I need the swinging arm that holds a carbon brush on a small motor's commutator. Datum: the pivot's axis at mid-height; the motor's axis is at (-5, 9) mm.

- Pivot pin: 1.5 mm, with 6.3 mm between its head and the post below.
- Brush: its back, 3 mm wide and 4 mm high, lies in the plane x = 3, centred on y = 9. It pushes back with 0.5 N.
- Spring: a coil round the same pin, 2.7 mm across and 4.1 mm high. Its leg points 55 degrees from x, and its tip pushes toward the commutator at (2.1, 4.9).
- Travel: 13 degrees inward as the brush wears, and about 29 outward, where a wall at 14.2 mm from the motor's axis stops it.
- For assembly, a 1.2 mm pin at (4.8, 10.8) holds the arm back.

A 0.6 mm copper braid brings up to 2.3 A. Two per motor, 6,000 a year.

Brush and braid are both soldered on, and the arm carries the current between them, so I stamp it from brass C260, 0.46 mm thick.

Two ears fold back from a web and stand 5.8 mm apart over the outside. That leaves 0.25 mm above and below on the pin, and 4.9 mm inside for the 4.1 mm coil. Their 1.7 mm holes turn freely on the 1.5 mm pin.

The web passes 2.7 mm from the pivot, on the commutator's side of the spring, so the leg pushes it inward. It runs at 45 degrees to the brush's back. A 45 degree bend then lays the paddle flat against the brush.

The paddle is 5.4 mm high and runs 2 mm past the brush's edge, which gives the assembly pin a tip to hold. Beside the ears the web is narrowed to 4.1 mm over 0.9 mm, so the folds end cleanly.

The part in build123d (millimetres):

```python
"""Brush arm. Origin: on the pivot. Drawn with the web upright: turn the part -45 degrees about z to bring it to the brief's x and y. A web along +y, with two ears bent away from it, takes the spring's long leg; a cranked paddle carries the brush."""

import math
from build123d import *

COMMUTATOR_D = 9
BRUSH_L = 3.5
ARM_T, ARM_BEND_R, ARM_H, ARM_TIP, EAR_R, EAR_HOLE = 0.46, 0.4, 5.8, 3.5, 1.7, 1.7
PIVOT_AT = (5, -9)  # by the tangent at the contact: the brush feeds radially, and stays within 1 degree of neutral as it wears
WEB_X, ARM_CRANK = -2.7, 45  # the web's face toward the commutator, from the pivot, and the bend from web to paddle
ARM_CORNER = 0.5
ARM_RELIEF = 0.9
PADDLE_H = 5.4
ARM_X = COMMUTATOR_D / 2 + BRUSH_L


def polar(r, degrees):
    return r * math.cos(math.radians(degrees)), r * math.sin(math.radians(degrees))


WEB_H = ARM_H - 2 * (ARM_BEND_R + ARM_T)
CRANK = math.radians(ARM_CRANK)
KNEE_Y = (ARM_X - PIVOT_AT[0] - WEB_X * math.cos(CRANK)) / math.sin(CRANK)  # where the faces of web and paddle would meet
WEB_L = KNEE_Y - ARM_BEND_R * math.tan(CRANK / 2)
PADDLE_L = ARM_TIP - PIVOT_AT[1] - KNEE_Y * math.cos(CRANK) + WEB_X * math.sin(CRANK) - ARM_BEND_R * math.tan(CRANK / 2)

knee = Axis((WEB_X - ARM_BEND_R, WEB_L, 0), (0, 0, 1))
with BuildPart() as arm:
    with BuildSketch(Plane.XZ) as channel:
        for inset, mode in ((0, Mode.ADD), (ARM_T, Mode.SUBTRACT)):
            with Locations((WEB_X + inset, 0)):
                RectangleRounded(-3 * WEB_X, ARM_H - 2 * inset, ARM_BEND_R + ARM_T - inset, align=(Align.MIN, Align.CENTER), mode=mode)
    extrude(amount=EAR_R, both=True)
    with BuildSketch():
        Rectangle(-WEB_X, 2 * EAR_R, align=(Align.MAX, Align.CENTER))
        Circle(EAR_R)
        Circle(EAR_HOLE / 2, mode=Mode.SUBTRACT)
    extrude(amount=ARM_H, both=True, mode=Mode.INTERSECT)
    with BuildSketch(Plane.YZ.offset(WEB_X)):
        with Locations((EAR_R, 0)):
            Rectangle(ARM_RELIEF, WEB_H, align=(Align.MIN, Align.CENTER))
        with Locations((EAR_R + ARM_RELIEF, 0)):
            Rectangle(WEB_L - EAR_R - ARM_RELIEF, PADDLE_H, align=(Align.MIN, Align.CENTER))
    extrude(amount=ARM_T)
    revolve(arm.faces().sort_by(Axis.Y)[-1], knee, ARM_CRANK)
    outward = Vector(*polar(1, ARM_CRANK))
    with BuildSketch(Plane(knee.position + outward * ARM_BEND_R, polar(1, 90 + ARM_CRANK), outward)) as paddle:
        Rectangle(PADDLE_L, PADDLE_H, align=(Align.MIN, Align.CENTER))
        fillet(paddle.vertices().group_by(Axis.X)[-1], ARM_CORNER)
    extrude(amount=ARM_T)

result = arm.part
```
